- Lets the cook look into a microwave oven while holding back its 2,450 MHz field.
- Datum: centre of the door's window.
- Steel door frame: window 432 x 172 mm with 8 mm corners, in 0.8 mm sheet. Round it lies at least 9 mm of flat, on the side away from the oven, for a permanent all-round joint with electrical contact.
- A clear film is stuck to the screen's oven side, and glass stands in front, so nothing touches or loads it in use.
- It is painted together with the frame.
- 300,000 a year.

The wavelength is 122 mm, so holes of a few millimetres stop the field; the choice is between a clear view and the number of holes. I take 2.5 mm holes at 5.5 mm pitch, staggered. That makes 2,736 holes and 19 % open area. With 1.5 mm holes at 2.2 mm the view would be much brighter, at 42 %, but it would take about 17,000 holes. The dimmer view is the price.

The sheet is 0.6 mm DC01, perforated in steps and blanked from coil in a progressive die. A turret press with a 36-hole cluster tool would need 76 hits a piece, or about 23 million a year, so it suits only small runs. The webs are 3 mm, five times the thickness, so the sheet stays flat.

The perforated field is 418 x 169 mm, just inside the window. The blank is 454 x 192 mm, which leaves a plain border lapping the frame by 10 to 11 mm for spot welds.

The part in CadQuery (millimetres):

```python
"""Door screen."""

from math import radians, sin
import cadquery as cq

THIN = 0.6
SCREEN = (454, 192)
SCREEN_HOLES, SCREEN_D, SCREEN_PITCH = (76, 36), 2.5, 5.5


def staggered(columns, rows, pitch):
    """The centres of a staggered field of holes."""
    return [
        (pitch * (i - columns / 2 + 0.25 + j % 2 / 2), pitch * sin(radians(60)) * (j - (rows - 1) / 2))
        for i in range(columns)
        for j in range(rows)
    ]


outline = cq.Workplane("XY").rect(*SCREEN).val()
holes = [
    cq.Wire.makeCircle(SCREEN_D / 2, cq.Vector(x, y, 0), cq.Vector(0, 0, 1))
    for x, y in staggered(*SCREEN_HOLES, SCREEN_PITCH)
]
profile = cq.Face.makeFromWires(outline, holes)
screen = cq.Solid.extrudeLinear(profile, cq.Vector(0, 0, THIN))

result = cq.Workplane(obj=screen)
```
